The hair of a toy figure comes off by hand, and a small link, 30,000 a year, has to hold it on the head. Head and hair each have a socket of 4.8 mm diameter, split into four springy prongs 3.2 mm long with their tips at the mouth; the two mouths face each other 1.2 mm apart, and the hair's socket is 3.2 mm deep. It should hold in play but give way to a child's pull.

The sockets do the springing, so the link can be plain and stiff: two studs on a flange. The flange is 1.2 mm thick, which sets the gap between the mouths, and 8 mm across, so that neither stud can go in too far.

Prongs bend most easily at their tips, and those lie next to the flange. So each stud is tight only there, 4.88 mm over a length of 1 mm. From there it tapers to 4.6 mm and finds its socket easily. At 2.2 mm it stays 1 mm short of the hair socket's floor. I expect 5 to 10 N to pull it apart, to be tested.

It is ABS, parted in the flange. A hollow about 2.5 mm across, open at the lower end, leaves walls of little more than 1 mm, so the studs do not sink and lose their grip.

The part in CadQuery (millimetres):

```python
"""Hair connector. Its flange lies on the crown of the head, z = 0. Each stud is tight only next to the flange, where the tips of the prongs come to lie."""

import cadquery as cq

LIGHT_GRIP = 0.08  # how much wider a stud is than its socket where it is tight, on the diameter
LEAD_IN = 0.3
PEG_LAND = 1
PEG_RELIEF = 0.05
STUD_D, STUD_H, CONNECTOR_D, CONNECTOR_T = 4.8, 2.2, 8, 1.2


r, tip, top = (STUD_D + LIGHT_GRIP) / 2, STUD_D / 2 - 2 * PEG_RELIEF, CONNECTOR_T + STUD_H
connector = (
    cq.Workplane("XZ")
    .polyline([(1.3, -STUD_H), (tip - LEAD_IN, -STUD_H), (tip, LEAD_IN - STUD_H), (r, -PEG_LAND), (r, 0), (CONNECTOR_D / 2, 0), (CONNECTOR_D / 2, CONNECTOR_T),
               (r, CONNECTOR_T), (r, CONNECTOR_T + PEG_LAND), (tip, top - LEAD_IN), (tip - LEAD_IN, top), (0, top), (0, top - 1.2), (1.2, top - 1.2)])
    .close()
    .revolve(360, (0, 0), (0, 1))
)

result = connector
```
